The long domed hatch of an unmanned aircraft is a 2 mm plastic shell, which needs a stiffener near its middle that also centres it sideways on the hull each time it is closed. With the datum on the centre plane at the seam, the shell's inside is about 225 mm half-wide there and rises in a smooth arch to 267 mm; a rubber seal with a 1.2 mm lip lines the rim to 6 mm above and below the seam, and the hull below it is open. Expect about 150 N of spread suction in cruise, damp air, and a demand of 60 a year.

Stiffness across the arch matters here, and suction of 150 N is a light load. A flat rib does that, so I cut it by laser from 6 mm aircraft plywood and varnish it against the damp. It follows the shell with a 0.15 mm glue line and is a band about 30 mm deep, which leaves the space under the dome free.

The band stops 7 mm above the seam, clear of the seal. From there two tongues reach 44 mm down into the hull. Their outer edges start just under 1 mm inside the seal's lip and draw in by 9 mm toward the tip, so the hatch finds its place from a rough start and ends up centred. At 40 mm wide at the root, they stand being knocked when the hatch is put down.

The part in build123d (millimetres):

```python
"""Rear hatch former, in its place on the aircraft as it stands, nose up by 1.75 degrees: X aft from the nose, Y to the right, Z up from the ground.
The datum on the centre plane at the seam lies at X 1120, Y 0, Z 806, on the former's front face."""

from bisect import bisect
from functools import cache
from math import cos, pi, radians, sin, sqrt, tan
from build123d import *

NOSE_UP, BOOM_HEIGHT = 1.75, 832
AIRCRAFT = Pos(0, 0, BOOM_HEIGHT) * Rot(0, NOSE_UP, 0)
LEFT, RIGHT = SIDES = (-1, 1)
UPPER, LOWER = LEVELS = (1, -1)
BOND = 0.15
HULL = [
    (0, 12, -120, -113, -127, 2.0, 2.0, 0.15, 0.20),
    (37, 60, -121, -80, -163, 2.0, 2.0, 0.20, 0.30),
    (128, 118, -122, -8, -220, 2.0, 2.2, 0.20, 0.35),
    (280, 176, -120, 85, -271, 2.1, 2.6, 0.20, 0.35),
    (530, 226, -114, 198, -306, 2.2, 3.3, 0.20, 0.33),
    (790, 247, -106, 263, -314, 2.2, 4.0, 0.20, 0.30),
    (1050, 255, -98, 281, -310, 2.2, 4.5, 0.20, 0.28),
    (1260, 255, -92, 263, -304, 2.2, 4.8, 0.20, 0.27),
    (1470, 249, -85, 223, -297, 2.4, 5.0, 0.20, 0.25),
    (1640, 243, -80, 182, -292, 2.7, 5.0, 0.20, 0.23),
    (1790, 236, -75, 147, -287, 3.1, 5.0, 0.20, 0.20),
    (2100, 218, -66, 100, -278, 4.3, 5.0, 0.20, 0.14),
    (2370, 195, -56, 79, -263, 5.5, 5.0, 0.17, 0.05),
    (2600, 163, -43, 69, -235, 6.0, 5.2, 0.05, -0.10),
    (2850, 112, -30, 57, -210, 5.2, 4.6, 0.04, 0.0),
]
FLARES = {UPPER: (2590, 0.25, 2, 44), LOWER: (2530, 0.62, 34, 126)}
HULL_WALL, HATCH_WALL, HULL_DRAFT, HULL_JOINT_X, HULL_END = 2.2, 2, 2.6, 2374, HULL[-1][0]
SEAM_Z = -119
SEAM_RISE = 6.5
LIP = 6
LIP_T = 1.2
HOOK_Y, HOOK_Z, HOOK_T, HOOK_TENON, TONGUE = 172, -86, 6, (-10, 3.5), 44
FRAME_PLY = 6
FRAME_XS, FORMER_XS = (440, 700, 1000, 1243, 1600), (430, 1120)


def blend(rows, knots, at):
    """The row at a place between the given ones, on a smooth curve through them."""
    k = min(max(bisect(knots, at) - 1, 0), len(rows) - 2)

    def slopes(i):
        a, b = max(i - 1, 0), min(i, len(rows) - 2)
        before, after = knots[a + 1] - knots[a], knots[b + 1] - knots[b]
        return [((q - p) * after / before + (s - r) * before / after) / (before + after) for p, q, r, s in zip(rows[a], rows[a + 1], rows[b], rows[b + 1])]

    step = knots[k + 1] - knots[k]
    t = (at - knots[k]) / step
    return [(1 + 2 * t) * (1 - t) ** 2 * a + t * (1 - t) ** 2 * step * p + t * t * (3 - 2 * t) * b + t * t * (t - 1) * step * q
            for a, b, p, q in zip(rows[k], rows[k + 1], slopes(k), slopes(k + 1))]


def curve(points):
    return Edge.make_spline([Vector(p) for p in points], parameters=list(range(len(points))))


def outline(*runs):
    """A closed wire: each list of points is a smooth curve, each single point a corner, with straight lines between."""
    runs = [[Vector(p) for p in run] if isinstance(run, list) else [Vector(run)] for run in runs]
    edges = []
    for run, following in zip(runs, runs[1:] + runs[:1]):
        if len(run) > 1:
            edges.append(curve(run))
        if (run[-1] - following[0]).length > 1e-6:
            edges.append(Edge.make_line(run[-1], following[0]))
    return Wire(edges)


def root_of(function, low, high):
    """Where a function that changes sign between low and high is zero."""
    rising = function(low) < 0
    for _ in range(30):
        middle = (low + high) / 2
        low, high = (middle, high) if (function(middle) < 0) == rising else (low, middle)
    return low


def mitre(a, b):
    return (a + b) / (1 + a.dot(b))


@cache
def hull_row(x):
    return blend(HULL, [sqrt(row[0] + 3) for row in HULL], sqrt(max(x, -2) + 3))


def hull_surface(x, level, t):
    """The outer face at X: t runs from 0 on the chine to 1 on the centre line."""
    _, half, chine, top, keel, full_up, full_down, lean_up, lean_down = hull_row(x)
    high, full, lean = (top - chine, full_up, lean_up) if level == UPPER else (chine - keel, full_down, lean_down)
    c, s = cos(t * pi / 2), sin(t * pi / 2)
    r = (abs(c) ** full + abs(s) ** full) ** (-1 / full)
    crown = tan(radians(HULL_DRAFT)) * half * min(max(full - 3, 0), 1)
    point, gain, foot, crest = FLARES[level]
    run = max(x - point, 0) / (HULL_END - point)
    rise = min(max((high * r * s - foot * run) / ((crest - foot) * (0.4 + 0.6 * run)), 0), 1)
    flare = 1 + gain * run ** 1.8 * rise * rise * (3 - 2 * rise)
    return Vector(x, (half - lean * high * r * s) * r * c * flare, chine + level * r * s * (high - crown * flare * r * c))


def hull_normal(x, level, t):
    along = hull_surface(x + 0.05, level, t) - hull_surface(x - 0.05, level, t)
    around = hull_surface(x, level, t + 1e-4) - hull_surface(x, level, t - 1e-4)
    return around.cross(along).normalized() * level


def hull_point(x, level, t, depth=0.0):
    """The point in the plane X that lies a depth under the outer face."""
    source = x
    for _ in range(3 if depth else 1):
        way = hull_normal(source, level, t)
        if t in (0, 1):
            way = mitre(way, Vector(way.X, -way.Y, way.Z) if t else hull_normal(source, -level, 0))
        point = hull_surface(source, level, t) - way * depth
        source = x + way.X * depth
    return Vector(x, 0 if t == 1 else point.Y, point.Z)


@cache
def hull_quarter(x, level, depth, flared):
    count = 42 if flared else 14
    return [hull_point(x, level, k / count, depth) for k in range(count + 1)]


def hull_face(x, depth, thick=0.0):
    """The section (Y, Z) that a plate from X to X + thick can have inside the hull."""
    runs = []
    for level in LEVELS:
        pairs = zip(*[hull_quarter(at, level, depth, x >= HULL_JOINT_X) for at in (x, x + thick)])
        runs.append([(min(a.Y, b.Y), a.Z if k == 0 else level * min(level * a.Z, level * b.Z)) for k, (a, b) in enumerate(pairs)])
    up, down = runs
    return Face(outline(up, [(-y, z) for y, z in up[::-1]], [(-y, z) for y, z in down], down[::-1]))


def hull_at(x, level, y=None, z=None, depth=0.0):
    """The point on the hull at X and either Y or Z, and the normal there, pointing out."""
    t = root_of(lambda t: hull_surface(x, level, t).Z - z if y is None else hull_surface(x, level, t).Y - abs(y), 0, 1)
    return hull_surface(x, level, t) - hull_normal(x, level, t) * depth, hull_normal(x, level, t)


DOWNWARD = (Align.CENTER, Align.MAX)


def seam_height(x):
    return SEAM_Z + x * tan(radians(SEAM_RISE))


def make_hatch_former(x):
    """Its two tapered tongues reach down between the lips of the seal."""
    seam = seam_height(x + FRAME_PLY) + LIP + 1
    half = hull_at(x, UPPER, z=seam, depth=HULL_WALL + LIP_T)[0].Y - 1
    with BuildPart() as former:
        with BuildSketch():
            add(hull_face(x, HATCH_WALL + BOND, FRAME_PLY))
            add(hull_face(x, 32, FRAME_PLY), mode=Mode.SUBTRACT)
            with Locations((0, seam)):
                Rectangle(600, 400, align=DOWNWARD, mode=Mode.SUBTRACT)
            for side in SIDES:
                Polygon(*[(side * (half - y), seam + z) for y, z in ((9, -TONGUE), (0, 0), (36, 40), (40, 40), (40, -TONGUE))][::side], align=None)
            if x < FRAME_XS[0]:
                with Locations([(side * HOOK_Y, HOOK_Z + sum(HOOK_TENON) / 2) for side in SIDES]):
                    Rectangle(HOOK_T + 2 * BOND, HOOK_TENON[1] - HOOK_TENON[0] + 2 * BOND, mode=Mode.SUBTRACT)
        extrude(amount=FRAME_PLY)
    return former.part


CROSSWISE = Plane.YZ.location  # a piece's X, Y, Z along the aircraft's Y, Z, X


def placed(piece, *places):
    return [AIRCRAFT * place * piece for place in places or [Pos()]]


frame = lambda make, x: placed(make(x), Pos(x, 0, 0) * CROSSWISE)

result = [*frame(make_hatch_former, FORMER_XS[1])][0]
```
